- Chassis side of a tracked underwater robot; carries one track and its drive. 60 a year, fresh water and silt.
- Datum: drive axis; (forward, up) in mm.
- Drive pod, 140 diameter, enters from outside. Flange 172, six M6 on a 158 circle; its cable socket, 28 across, stands 83 forward.
- Wheel axles at (278, 0) and (530, 0): 20 mm pilots 7 long, M12 screws.
- Front axle (782, 0): M12, four M8 on a 52 circle. Head stop: M12 at (712, 0).
- Welded inside: 30 mm square tubes at (775, 54) and (120, 54); struts at (583, 108) and (25, 101); a 50 mm high beam, top at 163, from 226 forward to a sloping end, at 457 on top and 544 below; folded decks centred at (325, 64) and (564, 77).
- Bed 121 below; belt 24 outside the inner face.
- Welded outside: an 8 mm doubler round the front axle, running up to the front tube; its 20 mm bore takes that axle's pilot.
- Screwed on inside: an anode, M8 at (620, -36); on the left side a cable clip, M5 at (650, 98).
- Track tensioner: its M10 jack bolt comes down to (537, 143), partly in this plate's plane.
- Loads: front axle 3.6 kN, drive 160 N m, two 16 mm sling pins 650 N each.

One flat plate can carry both wheel axles and the drive, so I laser cut it from 8 mm 5052-H32, which welds well and suits fresh water. The 7 mm pilots sit fully in 8 mm, so the M12 washers clamp the plate and not the axle ends. Their 20 mm seats are reamed. The front axle's 3.6 kN acts at the middle of the 130 mm belt, 81 mm outside the plate, which makes up to 290 N m. There the doubler backs the plate and seats the axle, so the plate has only screw holes.

The drive hole is 140.5 mm. A notch 32 mm wide reaches 86 mm from the axis and lets the cable socket through with at least 2 mm to spare. At 160 N m the torque puts 160 / (6 × 0.079) = 340 N on each of the six flange screws. The belt's pull, half of the front axle's 3.6 kN, adds 1800 / 6 = 300 N, so the worst screw carries up to 640 N across it, or 32 MPa on an M6 thread's 20.1 mm². This pull too acts 81 mm outside the plate, and tilts the flange with 1800 × 0.081 = 146 N m. The four screws that stand 68 mm ahead of and behind the axis hold it, with up to 146 / (4 × 0.068) = 540 N along each, or 27 MPa.

The top edge rises locally to 4 mm below the beam's top, so that the beam can be welded along its upper corner too. An ear at the rear gives the steep strut its weld length.

Two 18 mm eyes, 560 mm apart, take the shackles; 650 N on a 16 mm pin bears at 5 MPa. Two windows save about 0.19 kg. The front one is 70 mm, which clears the front leg of the deck at (325, 64) by 4 mm; at 100 mm it would reach 10 mm up behind that leg, which would have nothing to weld to there.

The model, in build123d:

```python
"""Inner plate. x runs rearward, and y, which the names call z, runs up from the bed.
The drive axis is at (485, 120.6), so the brief's (forward, up) is (485 - forward, 120.6 + up) here."""

import math
from build123d import *

CLEAR = {3: 3.4, 4: 4.5, 5: 5.5, 6: 6.6, 8: 9, 10: 11, 12: 13.5}  # ISO 273 clearance holes
BELT_THICK = 12
CLEAT_H = 29
CLEAT_SEAT = 4
WHEEL_R = 83.6
AXLE_Z = WHEEL_R + BELT_THICK + CLEAT_H - CLEAT_SEAT
IDLER_X, WHEEL_STEP, SPROCKET_X = -297, 252, 485
AXLES_X = [IDLER_X + k * WHEEL_STEP for k in range(3)]
AXLE_PILOT = (20, 7)
IDLER_BOLTS = (4, 52)
INNER_THICK = 8
PLATE_R = 78
PLATE_Z = 123
PLATE_TOP = 233
INNER_TOP, INNER_REAR_R, EAR_X, EAR_TOP = 248, 90, (385, 480), 262
KNEE_TOP, KNEE_X = 280, (-34, 80)  # behind the jack bolt the plate rises, and is welded along the beam's upper corner too
WINDOWS = [(81, 112, 70), (285, 112, 80)]  # x, z, diameter; the front one ends 4 mm under a deck's leg, which is welded on above it
ANODE_AT, CLIP_AT = (-135, 85), (-165, 219)
LIFTING_EYES, LIFTING_EYE_D = [(-240, 192), (320, 205)], 18  # for the shackles of a four-leg sling, round the centre of mass
PEAK = (297, 474)
STRUT_ANGLE = 30
BEAM_END = 259
BEAM_MARK = (9, 8)
CASE_D = 140
SOCKET_NOTCH = (86, 32)
NOSE_BOLTS = (6, 158)
HEAD_STOP_R = 70


def sin(a):
    return math.sin(math.radians(a))


def cos(a):
    return math.cos(math.radians(a))


def polar(r, a):
    return Vector(r * cos(a), r * sin(a))


def tangent(point, centre, r, side):
    """Where a line from point touches a circle."""
    to = Vector(point) - Vector(centre)
    return Vector(centre) + polar(r, math.degrees(math.atan2(to.Y, to.X) + side * math.acos(r / to.length)))


def ring(bolts, z, start=0):
    """Places on a bolt circle."""
    return [Pos(0, 0, z) * Pos(polar(bolts[1] / 2, start + k * 360 / bolts[0])) for k in range(bolts[0])]


POD_BOLTS = ring(NOSE_BOLTS, 0, 30)
IDLER_HOLES = [place.position for place in ring(IDLER_BOLTS, 0, 45)]
SMALL_HOLES = [CLIP_AT, (BEAM_END - BEAM_MARK[0], INNER_TOP - BEAM_MARK[1])]

front, rear, low = (IDLER_X, PLATE_Z), (SPROCKET_X, AXLE_Z), PLATE_Z - PLATE_R
shoulder, ear, heel = (PEAK[0] - (PEAK[1] - INNER_TOP) * cos(STRUT_ANGLE) / sin(STRUT_ANGLE) + 6, INNER_TOP), (EAR_X[1], EAR_TOP), (EAR_X[0], low)
knee = [(KNEE_X[0], INNER_TOP), (KNEE_X[0], KNEE_TOP), (KNEE_X[1] - (KNEE_TOP - INNER_TOP), KNEE_TOP), (KNEE_X[1], INNER_TOP)]
with BuildPart() as plate:
    with BuildSketch():
        with BuildLine():
            top = Polyline(tangent(shoulder, front, PLATE_R, 1), shoulder, *knee, (BEAM_END, INNER_TOP), (BEAM_END + 20, PLATE_TOP - 5), (EAR_X[0] - 20, PLATE_TOP - 5),
                           (EAR_X[0] + 20, EAR_TOP), ear, tangent(ear, rear, INNER_REAR_R, -1))
            bottom = Polyline((IDLER_X, low), heel, tangent(heel, rear, INNER_REAR_R, 1))
            ThreePointArc(top @ 0, (IDLER_X - PLATE_R, PLATE_Z), bottom @ 0)
            ThreePointArc(top @ 1, (SPROCKET_X + INNER_REAR_R, AXLE_Z), bottom @ 1)
        make_face()
        with Locations(rear):  # the drive pod passes through and bolts on
            Circle(CASE_D / 2 + 0.25, mode=Mode.SUBTRACT)
            RectangleRounded(*SOCKET_NOTCH, 4, align=(Align.MAX, Align.CENTER), mode=Mode.SUBTRACT)
            with Locations(*POD_BOLTS):
                Circle(CLEAR[6] / 2, mode=Mode.SUBTRACT)
        holes = [(x, AXLE_Z, AXLE_PILOT[0]) for x in AXLES_X[1:]] + [(x, AXLE_Z, CLEAR[12]) for x in (IDLER_X, IDLER_X + HEAD_STOP_R)] + WINDOWS + [(*ANODE_AT, CLEAR[8])]
        holes += [(IDLER_X + p.X, AXLE_Z + p.Y, CLEAR[8]) for p in IDLER_HOLES] + [(*eye, LIFTING_EYE_D) for eye in LIFTING_EYES] + [(*hole, CLEAR[5]) for hole in SMALL_HOLES]
        for x, z, d in holes:
            with Locations((x, z)):
                Circle(d / 2, mode=Mode.SUBTRACT)
    extrude(amount=INNER_THICK)

result = plate.part
```
